A mecanum wheel rolls on nine small rollers, and this is the soft tyre of one. A car has 36, so 720,000 a year.

Take the roller's middle as datum, z along its axis. That axis crosses the wheel's radius 32.4 mm from the wheel's axle, at 45 degrees to it. Seen along the axle, the wheel should be a circle of 40 mm radius, so that the car rolls without bumps.

The tyre sits on a hard acetal core with a neck of 3.5 mm radius between two flanges, whose inner faces are at z = ±16. The flanges have a radius of 5.2 mm and must never touch the floor.

One tyre at a time carries a quarter of the car, about 1.5 N, and has to grip smooth floors. It must not creep along or come off the core.

At 720,000 a year, fitting tyres by hand is out. TPE is injected straight over the core, whose flanges locate it in the mould and then keep the tyre from moving along.

The wheel's circle gives the shape. At the middle the radius is 40 - 32.4 = 7.6 mm. Toward the ends the slanted axis moves away from the wheel's middle, so a plain cylinder would stand out beyond the circle and the wheel would bump. The tyre therefore narrows along an arc to 5.8 mm at z = ±16, where its outermost point lies 39.97 mm from the axle.

The ends stand 0.6 mm above the flanges, which leaves those about 0.3 mm off the floor. The rubber is 4.1 mm thick at the middle and 2.3 at the ends.

The mould parts round the middle, the widest place, so both halves draw freely. It leaves a fine ring there, 0.06 mm high.

CAD program (build123d, mm):

```python
"""Roller tyre. A barrel whose crown lies on the wheel's circle, with the mould's seam round its middle."""

import math
from build123d import *

WHEEL_D = 80
ROLLER_CIRCLE = 32.4
TREAD_R, TREAD_END_R, TREAD_HALF, TREAD_SEAM = WHEEL_D / 2 - ROLLER_CIRCLE, 5.8, 16, 0.06
CORE_R = 3.5


def outline(points, plane=Plane.XY):
    """A face through points; three points in a list are an arc."""
    with BuildSketch(plane) as sketch:
        with BuildLine():
            runs = [p if isinstance(p, list) else [p] for p in points]
            for run, after in zip(runs, runs[1:] + runs[:1]):
                if len(run) == 3:
                    ThreePointArc(*run)
                if math.dist(run[-1], after[0]) > 1e-6:
                    Line(run[-1], after[0])
        make_face()
    return sketch.sketch


def turned(points, axis=Axis.Z):
    """A solid of revolution: (radius, z) about Z, or (x, radius) about X."""
    with BuildPart() as solid:
        revolve(outline(points, Plane.XZ if axis == Axis.Z else Plane.XY), axis)
    return solid.part


quarter = TREAD_R - (TREAD_R - TREAD_END_R) / 4
half = [(TREAD_R - TREAD_SEAM, 0.15), (quarter - TREAD_SEAM / 2, TREAD_HALF / 2), (TREAD_END_R, TREAD_HALF)]

result = turned([(TREAD_R, 0), half, (CORE_R, TREAD_HALF), (CORE_R, -TREAD_HALF), [(r, -z) for r, z in half[::-1]]])
```
